This piece joins the two chassis rails at the front, carries the tub's nose and holds the tub's latch.

Datum: the underside of the tub's floor, at the member's middle. The rails' inner faces are 290 mm apart and reach 17 mm below datum. The tub puts 550 N on the member. Two M8 bolts at 100 mm either side of centre hold the front legs beneath; the tub has grooves for their heads.

The latch is a sprung 8 mm rod with two level legs, 45 mm either side of centre and 22 mm below datum. At rest the tips reach to 21 mm ahead of the middle. They come down with the tub, must be pushed forward on the way, by 10 mm at most, then spring back and lock against 150 N upward each. The tips are bevelled 20 degrees off upright. The tub wanders 2 mm sideways.

The latch's bracket stands 38 mm ahead of the middle. Outdoor use; 50,000 a year.

One pressing can be beam, ramp and keeper. I take 2 mm S355 strip, bent to a channel 45 mm wide, welded between the rails and powder coated. The flat top carries the floor, and the rear flange goes down 17 mm, level with the rails' lower edges.

The front flange leans 20 degrees off upright, to match the bevelled tips. As the tub comes down, the flange pushes them forward until they reach two slots and spring in. That takes about 7 mm of the rod's 10. The slots are 19 mm wide, which leaves 5.5 mm each side of the rod for the tub's wander, and 11.5 mm high along the slope.

This flange is 35 mm long only across the middle, where the slots need steel beneath them. Towards the rails it steps up to 18 mm. Two 8.5 mm holes in the top take the leg bolts.

The model, in CadQuery:

```python
"""Front cross member. A channel. Its front flange is a ramp, down which the latch rod's tips slide into two slots. Its bolts' heads lie in the tub's grooves. The origin is 16 mm above the datum, the underside of the tub's floor; x runs to the rear, z up."""

from math import cos, radians, sin, tan
import cadquery as cq

M8_HOLE = 8.5
FLOOR_Z = -16
GROOVE_PITCH = 100
RAIL_Y = 145
RAIL_FOOT = -33
SHEET_T, SHEET_BEND = 2, 2.5
CROSS_W = 45
RAMP = 20
RAMP_L = 18
APRON_L = 35
APRON_Y = 66
ROD_Y = 45
ROD_Z = -38
KEEPER_W, KEEPER_H = 19, 11.5  # slots, which take up the tub's side play
SIDES = (-1, 1)

lean, half = radians(RAMP), SHEET_T / 2
ramp = cq.Plane(origin=(-CROSS_W / 2, 0, FLOOR_Z), xDir=(0, 1, 0), normal=(cos(lean), 0, -sin(lean)))
foot_x, foot_z = -CROSS_W / 2 - APRON_L * sin(lean), FLOOR_Z - APRON_L * cos(lean)
run = APRON_L - RAMP_L

# Folded channel
member = (
    cq.Workplane("XZ")
    .polyline([
        (foot_x, foot_z),
        (-CROSS_W / 2, FLOOR_Z),
        (CROSS_W / 2, FLOOR_Z),
        (CROSS_W / 2, RAIL_FOOT),
        (CROSS_W / 2 - SHEET_T, RAIL_FOOT),
        (CROSS_W / 2 - SHEET_T, FLOOR_Z - SHEET_T),
        (-CROSS_W / 2 + SHEET_T / cos(lean) - SHEET_T * tan(lean), FLOOR_Z - SHEET_T),
        (foot_x + SHEET_T * cos(lean), foot_z - SHEET_T * sin(lean)),
    ])
    .close()
    .extrude(RAIL_Y, both=True)
    .edges("|Y and >>Z[-2]").fillet(SHEET_BEND)
    .edges("|Y and >Z").fillet(SHEET_BEND + SHEET_T)
)

# Apron: the ramp is long in the middle and short at its ends
side = [(APRON_Y, -APRON_L), (APRON_Y + run, -RAMP_L), (RAIL_Y, -RAMP_L), (RAIL_Y, 2 * APRON_L)]
corners = side + [(-x, y) for x, y in side[::-1]]
outline = (
    cq.Sketch()
    .polygon(corners + corners[:1])
    .vertices()
    .filter(lambda v: abs(v.Center().x) < RAIL_Y - 1)
    .fillet(6)
)
apron = cq.Workplane(ramp).placeSketch(outline).extrude(2 * SHEET_T, both=True)
waste = cq.Workplane(ramp).rect(2 * RAIL_Y, 2 * APRON_L + 2).extrude(2 * SHEET_T, both=True).cut(apron)

# Slots for the latch rod's tips
keepers = (
    cq.Workplane(ramp)
    .center(0, (ROD_Z - FLOOR_Z + half * sin(lean)) / cos(lean))
    .pushPoints([(side * ROD_Y, 0) for side in SIDES])
    .slot2D(KEEPER_W, KEEPER_H)
    .extrude(2 * SHEET_T, both=True)
)

result = (
    member.cut(waste)
    .cut(keepers)
    .faces(">Z")
    .workplane(origin=(0, 0, FLOOR_Z))
    .pushPoints([(0, side * GROOVE_PITCH) for side in SIDES])
    .hole(M8_HOLE)
)
```
